- Carries two circuit boards and a small bearing over the brake in a robot's elbow. z = 0 at its foot.
- Motor housing below: pilot Ø75.98 × 1.5; M3 threads at radius 42, 30°/150°/210°/330°.
- Brake: Ø64, up to z 18.5. Its release lever, 16 wide, rises at 180°, 43 to 45 from the axis, and moves 2 inward.
- Encoder board: Ø56, top at z 31; M3 screws at radius 32.5, 0° and 180°.
- Bearing: Ø23 × 4, from z 31.5, on the axis.
- Drive board: Ø92, underside z 40; M3 posts at radius 42, 45° and every 90°. A thermal pad, 44 × 13 × 4, lies under it, centred 19 out at 90°.
- The loom passes at 0°, motor leads at 90°, the encoder plug at 270°.
- Surrounding bore: Ø94.
- No joint torque; it must lead the board's heat down.
- 500 a year.

The encoder board must sit true to the bearing and the motor housing, so I turn a cup from 6061-T6 bar and mill away what is in the way. Aluminium also takes the heat from the pad to the housing.

- The outside is Ø92, 1 mm clear of the surrounding bore all round.
- Two crossing windows, 35 mm wide, leave four legs and open the brake to its leads and lever.
- The deck is 5.5 mm thick and holds the bearing in a Ø22.99 seat.
- Two crossing channels, 3.5 mm deep, leave four corner lands for the drive board. The 4 mm pad is squeezed in that gap.
- The notch at 180° starts 38 mm from the axis, 3 mm clear of the lever at the end of its stroke. The one at 90° starts at 29 mm, beyond the pad's edge at 25.5 mm.

CAD program (CadQuery, mm):

```python
"""Medium board carrier. Its foot, z = 0 in the brief, lies at z = 2.5 here."""

import math
import cadquery as cq

SEAT = 0.01  # interference of the bearing's outer ring in its seat
BREAK = 0.3  # lead-ins of thin walls
PITCH, CLEARANCE = 0.5, 3.4  # M3
HEAD = 5.5  # ISO 4762
HEAD_PLAY = 0.5
STUD = 5.5  # male end of a standoff
CARRIER_SCREW_ANGLES = (30, 150, 210, 330)
DECK, DECK_RELIEF, DECK_CORNER = 5.5, 0.5, 4  # board carrier
BOARD_GAP = 3.5

race, width = 23, 4  # tube bearing
small_screw, post_r = 3, 42
carrier_bore, window, channel = 76, 35, 52
encoder_d, ear_r = 56, 32.5
deck_cuts = {90: 29, 180: 38, 270: 16}
board_d, tongue_x = 92, 44
carrier_height, carrier_screw_length, carrier_grip = 36.5, 35, 5

step_z = 2.5
deck_z = step_z + carrier_height
under = deck_z - DECK
steady_z = under + DECK_RELIEF
drive_z = deck_z + BOARD_GAP

# A cup that stands mouth down on the motor housing's step.
bore_r, board_r, race_r = carrier_bore / 2, board_d / 2, (race - SEAT) / 2
lip_r, relief_r = (race - 1.6) / 2, (encoder_d + 1) / 2
carrier = (
    cq.Workplane("XZ")
    .polyline([
        (bore_r, step_z + BREAK), (bore_r + BREAK, step_z),
        (board_r - BREAK, step_z), (board_r, step_z + BREAK),
        (board_r, drive_z - BREAK), (board_r - BREAK, drive_z),
        (lip_r, drive_z), (lip_r, steady_z + width),
        (race_r, steady_z + width), (race_r, steady_z + BREAK), (race_r + BREAK, steady_z),
        (relief_r, steady_z), (relief_r, under), (bore_r, under),
    ])
    .close()
    .revolve(360, (0, 0), (0, 1))
)

for angle in (0, 90):
    windows = cq.Workplane(origin=(0, 0, under)).rect(2 * board_d, window).extrude(-carrier_height)
    channels = cq.Workplane(origin=(0, 0, deck_z)).rect(2 * board_d, channel).extrude(BOARD_GAP)
    carrier = carrier.cut(windows.rotate((0, 0, 0), (0, 0, 1), angle))
    carrier = carrier.cut(channels.rotate((0, 0, 0), (0, 0, 1), angle))

# The ways past the deck for the loom (0), the motor leads (90), an arm brake's hand release (180) and the encoder's plug (270): angle, distance from the axis, width.
# On the arm joints the motor's notch runs in under its terminal block, whose 5 mm pins stay uncropped. All other pins end 1.4 or more above the deck.
deck_notches = [(0, tongue_x, window + 10), *[(angle, distance, window - 2) for angle, distance in deck_cuts.items()]]
for angle, distance, notch_width in deck_notches:
    notch = (
        cq.Workplane()
        .box(board_d, notch_width, DECK, centered=(False, True, False))
        .edges("|Z")
        .fillet(DECK_CORNER)
        .translate((distance, 0, under))
        .rotate((0, 0, 0), (0, 0, 1), angle)
    )
    carrier = carrier.cut(notch)

# carrier screws and encoder screws
mouths = [(post_r * math.cos(math.radians(a)), post_r * math.sin(math.radians(a))) for a in CARRIER_SCREW_ANGLES]
carrier = (
    carrier.copyWorkplane(cq.Workplane("XY", origin=(0, 0, deck_z)))
    .pushPoints(mouths)
    .cboreHole(CLEARANCE, HEAD + HEAD_PLAY, carrier_height + carrier_grip - carrier_screw_length)
    .pushPoints([(ear_r, 0), (-ear_r, 0)])
    .hole(small_screw)
)

# board posts
core_r = (small_screw - PITCH) / 2
core_depth = STUD + 2.5 * PITCH
drill = (
    cq.Workplane("XZ")
    .polyline([
        (0, 0.2), (small_screw / 2, 0.2), (small_screw / 2, -STUD), (core_r, -STUD),
        (core_r, -core_depth), (0, -core_depth - core_r / math.tan(math.radians(59))),
    ])
    .close()
    .revolve(360, (0, 0), (0, 1))
    .val()
)
posts = (
    cq.Workplane("XY", origin=(0, 0, drive_z))
    .polarArray(post_r, 45, 360, 4)
    .eachpoint(lambda place: drill.moved(place), True)
)
carrier = carrier.cut(posts)

result = carrier
```
